- Guides the spring pin that holds a treadmill's deck upright for storage. It mounts on the user's side of a 60 x 2 mm round upright. This has two 3.3 mm pilot holes for 4.2 x 38 mm tapping screws, 5 mm outboard of its axis and 26 mm above and below the pin.
- Datum: the upright's axis. The pin lies crosswise, 56 mm towards the user. Positions along it count inboard.
- Pin: 13 mm shank from -19 to 43; 24.4 mm collar from -2 to 2; 10 mm neck outboard of -19, with a pull knob whose washer rests at -38. It draws back 16 mm and must stop there.
- Spring: 18 mm outside, 33 mm long when fitted, pressing on the collar's outboard side.
- The deck's catch passes inboard of 31; stay clear of it.
- The deck pushes the pin at about 37, mainly away from the upright: 180 N at rest, 600 N when the machine is tipped by its deck.
- 30,000 a year.

The pin overhangs, so the housing must hold it at two places well apart. The collar runs in the barrel's bore, and the neck in a 10.3 mm hole through the 3 mm outboard end wall. With 600 N at 37 mm the collar presses with about 1,150 N and the neck with 550. On 10 x 3 mm that is 18 MPa, which suits glass-filled nylon, PA6-GF30.

The barrel is 33 mm outside and runs from -38 to 8, well short of the catch. Its bore opens from 24.5 to 25.6 mm towards the inboard end, so a core draws out and spring and pin go in there. The end wall seats the spring and stops the pin's shank after 16 mm.

Behind the barrel is a hollow box with side walls that thin from 3.4 to 2.5 mm for draft, and a 30 mm radius saddle for the upright. Two bosses, 26 mm above and below the pin, take long screws. If the housing rocks on its outboard edge, each screw pulls about 1,100 N; that needs a test.

CAD program (FreeCAD, mm):

```python
"""Latch housing.

The origin lies on the pin's axis, 56 mm from the upright's; x runs inboard, y towards the upright and z up.
"""

import math

import FreeCAD as App
import Part
from FreeCAD import Vector

WALL = 3                                    # mouldings
RIGHT = Vector(1, 0, 0)
FRONT = Vector(0, 1, 0)
BACK = Vector(0, -1, 0)
POST_D = 60
LATCH_OFF = 56
LATCH_SCREWS = ((-5, 26), (-5, -26))
BARREL_D = 33
BARREL_BORE = 25
BARREL = (-38, 8)
PIN_NECK = 10


def prism(way, x0, x1, z0, z1, radius, length, taper):
    """A rounded rectangle on y = 0, extruded along way and narrowing by taper."""
    d = length * math.tan(math.radians(taper))
    # centres of the corners
    xa, xb = x0 + radius, x1 - radius
    za, zb = z0 + radius, z1 - radius

    along_x = Part.makeWedge(x0, 0, za, za, x0 + d, x1, length, zb, zb, x1 - d)
    along_z = Part.makeWedge(xa, 0, z0, z0 + d, xa, xb, length, z1, z1 - d, xb)

    # a quarter cone between +x and -z, turned about y into each corner
    quarter = Part.makeCone(radius, radius - d, length, Vector(0, 0, 0), Vector(0, 0, 1), 90)
    quarter = quarter.rotated(Vector(0, 0, 0), RIGHT, -90)
    corners = []
    for i, (x, z) in enumerate(((xb, za), (xa, za), (xa, zb), (xb, zb))):
        corner = quarter.rotated(Vector(0, 0, 0), FRONT, 90 * i)
        corners.append(corner.translated(Vector(x, 0, z)))

    solid = along_x.multiFuse([along_z] + corners).removeSplitter()
    if way == BACK:
        solid = solid.mirror(Vector(0, 0, 0), FRONT)
    return solid


def latch_box(inset):
    return prism(
        FRONT, -20 + inset, 3 - inset, -36 + inset, 36 - inset, 5 - inset,
        LATCH_OFF - 20, 1 if not inset else -0.5,
    )


def latch_bore():
    """A half section (x, radius), revolved about x."""
    start, end = BARREL
    points = [
        Vector(start, 0, 0),
        Vector(start, PIN_NECK / 2 + 0.15, 0),
        Vector(start + WALL, PIN_NECK / 2 + 0.15, 0),
        Vector(start + WALL, BARREL_BORE / 2 - 0.25, 0),
        Vector(end, BARREL_BORE / 2 + 0.3, 0),
        Vector(end, 0, 0),
    ]
    section = Part.Face(Part.makePolygon(points + points[:1]))
    return section.revolve(Vector(0, 0, 0), RIGHT, 360)


r, (start, end) = BARREL_D / 2, BARREL

part = latch_box(0).cut(latch_box(3.4))
part = part.fuse(prism(BACK, -20, 3, -36, 36, 5, WALL, 2))
for x, z in LATCH_SCREWS:
    part = part.fuse(prism(FRONT, x - 5, x + 6, z - 5, z + 5, 2, LATCH_OFF - 23, 1))

barrel = Part.makeCylinder(r, end - start, Vector(start, 0, 0), RIGHT)
part = part.fuse(barrel).removeSplitter().cut(latch_bore())

post = Part.makeCylinder(POST_D / 2, 100, Vector(0, LATCH_OFF, -50))
part = part.cut(post)

for x, z in LATCH_SCREWS:
    hole = Part.makeCone(2.25, 2.65, LATCH_OFF - 17, Vector(x, -WALL, z), FRONT)
    part = part.cut(hole)

result = part.removeSplitter()
Part.show(result)
```
